- Carries the twist drive through a robot's forearm, inside a hollow shaft that turns at another speed.
- From its rear end: a gear with a 12 mm bore at 0 to 28, and a mitre gear with the same bore from 1,053 on. Both take keys 4 mm wide and 16 long.
- Ball bearings, bore 12, at 28 to 38 and 1,043 to 1,053.
- Needle bearings without inner rings, for a 12 mm shaft, at 78 to 89 and 992 to 1,003.
- A plain steady bush, bore 12.2, at the middle.
- The mitre gear leaves room up to 1,075.
- 11 N m steady, 26 peak, reversing, up to 2,200 rpm.
- Yearly need: 500.

All the bearings want 12 mm, so the shaft is one plain diameter, 1,072 mm long. That suits bar ground without centres, from 12.7 stock.

The needles run directly on the shaft, so the surface must be hard there. 16MnCr5 is case-hardened between the keyseats, then straightened and ground. The keyseats stay tough. They are 2.5 mm deep, and with 9.5 mm left, 26 N m gives about 155 MPa of shear. The front one runs out at the shaft's end.

Without the steady bush, the 914 mm between the needle bearings would whirl at about 1,700 rpm, below the working speed. Halving that span raises the limit about four times.

The weak side is wind-up: 11 N m twists the shaft by about 4°. The reduction after it has to make that small at the tool.

CAD program (CadQuery, mm):

```python
"""Inner shaft."""

import cadquery as cq

FOREARM = 1225

# A parallel key, DIN 6885, tight in its seat.
SMALL_KEY = {"shaft": 12, "key": 4, "depth": 2.5, "length": 16}
TWIST_MITRE_KEY = (24, 27)
WHEEL_KEY = (18, 20)
GEAR_PLANES = {"twist": 138, "bend": 166, "roll": 194}
INNER_SHAFT = (12.7, 12)


def keyseats(key, middles):
    """The round-ended slots for keys, on a shaft's +x side."""
    floor = key["shaft"] / 2 - key["depth"]
    return (
        cq.Workplane("YZ")
        .workplane(offset=floor)
        .pushPoints([(0, middle) for middle in middles])
        .slot2D(key["length"] + key["key"], key["key"], 90)
        .extrude(key["shaft"] - floor)
    )


INNER_SHAFT_X = (GEAR_PLANES["twist"], FOREARM - 15)

levels = (WHEEL_KEY[0], FOREARM - TWIST_MITRE_KEY[0] - INNER_SHAFT_X[0])

result = (
    cq.Workplane("XY")
    .circle(INNER_SHAFT[1] / 2)
    .extrude(INNER_SHAFT_X[1] - INNER_SHAFT_X[0])
    .cut(keyseats(SMALL_KEY, levels))
)
```
